The control console of a robotic mower stands on the sealed chassis. x from the centre, y forward of the rear axle, z above the deck.

- Gasket: 1.5 mm thick when squeezed. Ahead of y 27 the inside must stay dry; behind it rain may run out.
- Pillars for 3.9 mm screws: (±47, 60), z 24; (±43, 215), z 8.
- Antenna inside: 72 mm across, 12 high, at y 165.
- Hinged lid on top: its rim lands at z 41 at y 27, 30 at y 165, 15 at y 250 (on the centre line; about 1 lower along its sides). Its 2 mm hinge pins lie at y 254, z 14, its knuckles outside x ±16. Its 6 mm magnet is at (-36, 114).
- Keypad 96 x 66 mm at y 63; its plug, 27.4 x 5.8, passes a slot 31 x 9 at (0, 86).
- Safety key: 24 mm across, base at (0, 114), z 24; its sensor's screw at (17, 114).
- Stop key: 106 x 33 mm, y -15.5 to 17.5; its flange rises to z 21.5.

Sun, hosing. 20,000 a year.

This piece lives outdoors and holds keypad, safety key and lid, so it is ASA, which keeps colour and toughness outdoors. Injection moulding forms wells, bosses and hinge together.

It is a hood with 2.5 mm walls that lean 5° for draft. A bulkhead at y 27 splits it. The front room is closed by the gasket all round and holds the antenna. The rear is stepped down to z 24 for the stop key, whose flange catches under the step, and rain drains under its rim.

Screws come from below into four bosses, so no screw breaks the top. The keypad lies in a shallow recess and seals the plug's slot under it.

The safety key stands in a round well with a closed floor. Its magnet works through the plastic on the sensor screwed beneath, so no hole is needed. A second seat holds the magnet that keeps the lid shut.

Two lugs at the front carry the hinge pins outside the sealed room.

The model, in FreeCAD:

```python
"""Console. In front of its bulkhead it stands on a gasket and belongs to the sealed chassis; behind it, rain runs out under its rim.
Here z is measured from the ground; the deck lies at 188."""

import math
import FreeCAD as App
import Part
from FreeCAD import Vector

ROOF = [(-112, 228, 3600, 104, 142, 22), (-88, 236, 3400, 112, 148, 23), (-60, 239, 3200, 120, 153, 24),
        (-10, 240, 3200, 128, 159, 25), (45, 239, 3200, 131, 163, 26), (120, 233, 3000, 132, 165, 28),
        (200, 224, 2500, 131, 167, 31), (260, 211, 1950, 128, 170, 34), (295, 201, 1600, 124, 171, 37),
        (345, 183, 1200, 116, 169, 36), (385, 165, 1000, 108, 165, 33), (421, 146, 920, 100, 160, 30)]
FLANK_LEAN = 5
CONSOLE = [(0, 251), (28, 251), (52, 243), (62, 210), (65, 130), (63, 60), (63, 16), (61, -27), (26, -27), (0, -27)]
CONSOLE_BELOW, CONSOLE_WALL, CONSOLE_STEP_Y, CONSOLE_STEP_Z = 3, 2.5, 19, 212
CONSOLE_TOP, CONSOLE_LEAN, BULKHEAD_Y = CONSOLE_BELOW + 7.5, 5, 27  # its top lies so far under the roof line, below the flap
GASKET_GAP = 1.5
FLAP_AXIS = (254, 202)
KNUCKLE_X = 16
KNUCKLE_W = 5.8
KNUCKLE_R = 3.5
FLAP_CATCH = (-36, 114)
KEYPAD_Y, KEYPAD_W, KEYPAD_L, KEYPAD_SLOT = 63, 96, 66, (0, 86)
PLUG_WAY = (31, 9)  # the keypad's plug passes console and deck through this
SAFETY_KEY = (0, 114, 212)
SAFETY_KEY_D = 24
KEY = [(53, 17.5), (49, -15.5)]
CONSOLE_SCREWS = [(47, 60, 212), (-47, 60, 212), (43, 215, 196), (-43, 215, 196)]
ROD_PIN = (2, 12)
DECK_Z = 188
CORNER_R, ROOT_R = 1.2, 0.8  # inside corners between walls, and at the roots of ribs and bosses
PILOT = 3.2
BOSS = 8.5
SMALL_PILOT = 2.3
SMALL_BOSS = 6.5


def tan(degrees):
    return math.tan(math.radians(degrees))


def curve(points):
    """A fair curve that the points steer, from the first to the last."""
    spans = len(points) - 3
    spline = Part.BSplineCurve()
    spline.buildFromPolesMultsKnots(points, [4] + [1] * (spans - 1) + [4], [float(k) for k in range(spans + 1)], False, 3)
    return spline.toShape()


def ring(half):
    """A closed curve from its right half, which starts and ends on the centre line."""
    return Part.Wire([curve(half), curve([Vector(-p.x, p.y, p.z) for p in reversed(half)])])


def heading(points, i):
    """The way that a half outline runs at its point i."""
    if i in (0, len(points) - 1):
        return Vector(1 if i == 0 else -1, 0, 0)
    return ((points[i] - points[i - 1]).normalize() + (points[i + 1] - points[i]).normalize()).normalize()


def level(half, z, inset=0.0):
    """A half outline (x, y), moved inward and laid at a height."""
    flat = [Vector(p[0], p[1], 0) for p in half]
    return [p + heading(flat, i).cross(Vector(0, 0, inset)) + Vector(0, 0, z) for i, p in enumerate(flat)]


def drafted(half, z0, z1, lean=1.0, inset=0.0):
    """An outline raised from z0 to z1, its sides leaning in."""
    return hull(ring(level(half, z0, inset)), ring(level(half, z1, inset + (z1 - z0) * tan(lean))))


def between(rows, at):
    """The row of a table at a value of its first column, on smooth curves through the rows."""
    k = min(max(sum(r[0] <= at for r in rows) - 1, 0), len(rows) - 2)
    step = rows[k + 1][0] - rows[k][0]
    t = (at - rows[k][0]) / step

    def slope(i, c):
        j = min(max(i, 1), len(rows) - 2)
        a, b, d = rows[j - 1:j + 2]
        left, right = (b[c] - a[c]) / (b[0] - a[0]), (d[c] - b[c]) / (d[0] - b[0])
        return left + (right - left) * (2 * rows[i][0] - a[0] - b[0]) / (d[0] - a[0])

    return [(1 + 2 * t) * (1 - t) ** 2 * rows[k][c] + t * t * (3 - 2 * t) * rows[k + 1][c]
            + step * t * (1 - t) * ((1 - t) * slope(k, c) - t * slope(k + 1, c)) for c in range(1, len(rows[0]))]


def roof_z(x, y, under=0.0):
    """Height of the crown, or of a surface that lies a thickness under it."""
    height = lambda at: between(ROOF, at)[0] - x * x / between(ROOF, at)[1]
    return height(y) - under * math.hypot(1, height(y + 0.5) - height(y - 0.5), 2 * x / between(ROOF, y)[1])


def bezier(*points):
    arc = Part.BezierCurve()
    arc.setPoles(list(points))
    return arc.toShape()


def roof(under=0.0):
    """The body under the roof line: crown, shoulders and flanks."""
    sections, count = [], 24
    for i in range(count):
        y = ROOF[0][0] + (ROOF[-1][0] - ROOF[0][0]) * i / (count - 1)
        _, _, start, corner, drop = between(ROOF, y)
        start, corner = start - under / 4, corner - under
        top, edge = roof_z(0, y, under), roof_z(start, y, under)
        knee = edge - 2 * (top - edge) * (corner - start) / start
        drop -= under * 0.8
        points = [(start, edge), (corner, knee), (corner + drop * tan(FLANK_LEAN), knee - drop),
                  (corner + (knee - 10) * tan(FLANK_LEAN), 10)]
        right, left = ([Vector(side * x, y, z) for x, z in points] for side in (1, -1))
        straight = right[2:] + left[:1:-1]
        sections.append(Part.Wire([bezier(left[0], Vector(0, y, 2 * top - edge), right[0]), bezier(*right[:3]),
                                   *(Part.LineSegment(a, b).toShape() for a, b in zip(straight, straight[1:])), bezier(*left[2::-1])]))
    return Part.makeLoft(sections, True, False, False, 8)


def rounded(corners, z, radius):
    """A closed outline through corners (x, y) at a height, each corner rounded."""
    corners, arcs = [Vector(p[0], p[1], z) for p in corners], []
    for a, p, b in zip(corners[-1:] + corners, corners, corners[1:] + corners[:1]):
        u, v = (a - p).normalize(), (b - p).normalize()
        half = u.getAngle(v) / 2
        back = radius / math.tan(half)
        arcs.append((p + u * back, p + (u + v).normalize() * (radius / math.sin(half) - radius), p + v * back))
    return Part.Wire([e for arc, following in zip(arcs, arcs[1:] + arcs[:1])
                      for e in (Part.Arc(*arc).toShape(), Part.LineSegment(arc[2], following[0]).toShape())])


def outline(half, z, inset=0.0, radius=10.0):
    """A symmetric outline from the corners of its right half, front to rear, moved inward."""
    corners = [Vector(x, y, 0) for x, y in half] + [Vector(-x, y, 0) for x, y in reversed(half)]
    moved = []
    for a, p, b in zip(corners[-1:] + corners, corners, corners[1:] + corners[:1]):
        u, v = (way.normalize().cross(Vector(0, 0, 1)) for way in (p - a, b - p))
        moved.append(p + (u + v) * (inset / (1 + u.dot(v))))
    return rounded(moved, z, max(radius - inset, 0.5))


def hull(*outlines):
    """A solid with straight sides from outline to outline."""
    return Part.makeLoft(list(outlines), True, True)


def raised(half, z0, z1, inset=0.0, radius=10.0):
    """An outline drawn from z0 to z1, up or down."""
    return Part.Face(outline(half, z0, inset, radius)).extrude(Vector(0, 0, z1 - z0))


def slab(width, length, z0, z1, at=(0, 0), radius=1.0):
    """A block with round corners drawn from z0 to z1."""
    return raised([(width / 2, length / 2), (width / 2, -length / 2)], z0, z1, 0, radius).translated(Vector(at[0], at[1], 0))


def post(at, z0, z1, d, lean=0.6):
    """A boss or a core pin, d across at z0 and narrowing toward z1."""
    base, way, height = Vector(at[0], at[1], z0), Vector(0, 0, z1 - z0), abs(z1 - z0)
    if lean:
        return Part.makeCone(d / 2, d / 2 - height * tan(lean), height, base, way)
    return Part.makeCylinder(d / 2, height, base, way)


def hole(at, z0, z1, d):
    return post(at, z0, z1, d, 0)


def rib(a, b, z0, z1, thick=2.0, lean=0.6):
    """A rib from a to b, so thick at its root z0."""
    a, b = Vector(a[0], a[1], 0), Vector(b[0], b[1], 0)
    along = (b - a).normalize()
    across = along.cross(Vector(0, 0, 1))
    wires = []
    for z, less in ((z0, 0), (z1, abs(z1 - z0) * tan(lean))):
        points = [end + along * (way * less) + across * (side * (thick / 2 - less)) + Vector(0, 0, z)
                  for end, way, side in ((a, 1, 1), (b, -1, 1), (b, -1, -1), (a, 1, -1))]
        wires.append(Part.makePolygon(points + points[:1]))
    return hull(*wires)


def key_step(wall=0.0):
    """The room over the console's rear, in which the stop key stands."""
    step = [(-60, CONSOLE_STEP_Z - wall), (CONSOLE_STEP_Y + wall, CONSOLE_STEP_Z - wall), (CONSOLE_STEP_Y + wall + 0.8, 260), (-60, 260)]
    points = [Vector(-100, y, z) for y, z in step]
    room = Part.Face(Part.makePolygon(points + points[:1])).extrude(Vector(200, 0, 0))
    if wall:
        return room
    return room.makeFillet(1, [e for e in room.Edges if abs(e.CenterOfMass.y - CONSOLE_STEP_Y) < 0.1 and e.CenterOfMass.z < CONSOLE_STEP_Z + 0.1])


def console_body(wall=0.0):
    """The console under its flap, stepped down at the rear for the stop key."""
    body = drafted(CONSOLE, DECK_Z + GASKET_GAP - bool(wall), 250, CONSOLE_LEAN, wall)
    return body.common(roof(CONSOLE_TOP + wall)).cut(key_step(wall))


def console_rooms():
    """The rooms before and behind the bulkhead, rounded in their corners."""
    rooms = console_body(CONSOLE_WALL).cut(rib((-70, BULKHEAD_Y), (70, BULKHEAD_Y), 230, DECK_Z, 2.9, 0.55))
    corners = lambda room: [e for e in room.Edges if e.CenterOfMass.z > DECK_Z + 2 and e.BoundBox.XLength > 0.1]
    return [room.makeFillet(CORNER_R, corners(room)) for room in rooms.Solids]


def on_flap_axis(x0, x1, d):
    return hole((0, 0), x0, x1, d).rotated(Vector(0, 0, 0), Vector(0, 1, 0), 90).translated(Vector(0, *FLAP_AXIS))


def catch_magnets():
    """Undersides of the magnets in console and flap."""
    top = round(roof_z(*FLAP_CATCH, CONSOLE_TOP), 1)
    return [(*FLAP_CATCH, top - 3.4), (*FLAP_CATCH, top + 0.7)]


def key_sensor_at():
    """The reed sensor's screw, under the floor of the safety key's well."""
    return SAFETY_KEY[0] + 17, SAFETY_KEY[1], SAFETY_KEY[2] - CONSOLE_WALL


def keypad_field(grow=0.0):
    return slab(KEYPAD_W + 2 * grow, KEYPAD_L + 2 * grow, 215, 250, (0, KEYPAD_Y), 4)


foot, (y, z), catch, sensor = DECK_Z + GASKET_GAP, FLAP_AXIS, catch_magnets()[0], key_sensor_at()
middle = KNUCKLE_X - 0.2 - KNUCKLE_W / 2

console = console_body().cut(console_rooms())
inside = [*(post(p, 240, p[2], BOSS + 0.6).cut(post(p, p[2], 241, PILOT + 0.1, 0.5)) for p in CONSOLE_SCREWS),
          post(SAFETY_KEY, 230, sensor[2], SAFETY_KEY_D + 5.6), post(catch, 230, catch[2] - 2, 10.6), post(sensor, 230, sensor[2], SMALL_BOSS + 0.6)]
limit = console_body(CONSOLE_WALL * 0.6)
console = console.fuse([s for body in inside for s in body.common(limit).Solids]).removeSplitter()

roots = [e for face in console.Faces if face.CenterOfMass.z > 200 and face.Area > 1000
         for wire in face.Wires if not wire.isSame(face.OuterWire) for e in wire.Edges]
console = console.makeFillet(CORNER_R, roots)  # under its top

lug = rib((middle, y - 6), (middle, y + KNUCKLE_R + 0.1), foot, z + KNUCKLE_R, KNUCKLE_W + 0.2)
lug = lug.common(on_flap_axis(0, 30, 2 * KNUCKLE_R).fuse(slab(60, 2 * KNUCKLE_R + 8, foot, z, (0, y - 4))).removeSplitter())
lug = lug.cut(console_body(CONSOLE_WALL / 2))
console = console.fuse([lug, lug.mirror(Vector(0, 0, 0), Vector(1, 0, 0))]).removeSplitter()

well = post(SAFETY_KEY, SAFETY_KEY[2], 240, SAFETY_KEY_D + 0.4, -0.6)
well = well.makeFillet(ROOT_R, [e for e in well.Edges if e.BoundBox.ZMax < SAFETY_KEY[2] + 1])
console = console.cut([keypad_field(0.3).cut(roof(CONSOLE_TOP + 0.3)),
                       raised(KEY, CONSOLE_STEP_Z - 4, CONSOLE_STEP_Z + 1, -0.3, 8),
                       slab(*PLUG_WAY, 218, 250, KEYPAD_SLOT, 2),
                       well,
                       hole(catch, catch[2], 240, 6.1),
                       post(sensor, sensor[2], sensor[2] + 10, SMALL_PILOT + 0.1, 0.5),
                       on_flap_axis(-KNUCKLE_X, KNUCKLE_X, ROD_PIN[0] + 0.25)])

result = console
Part.show(result)
```
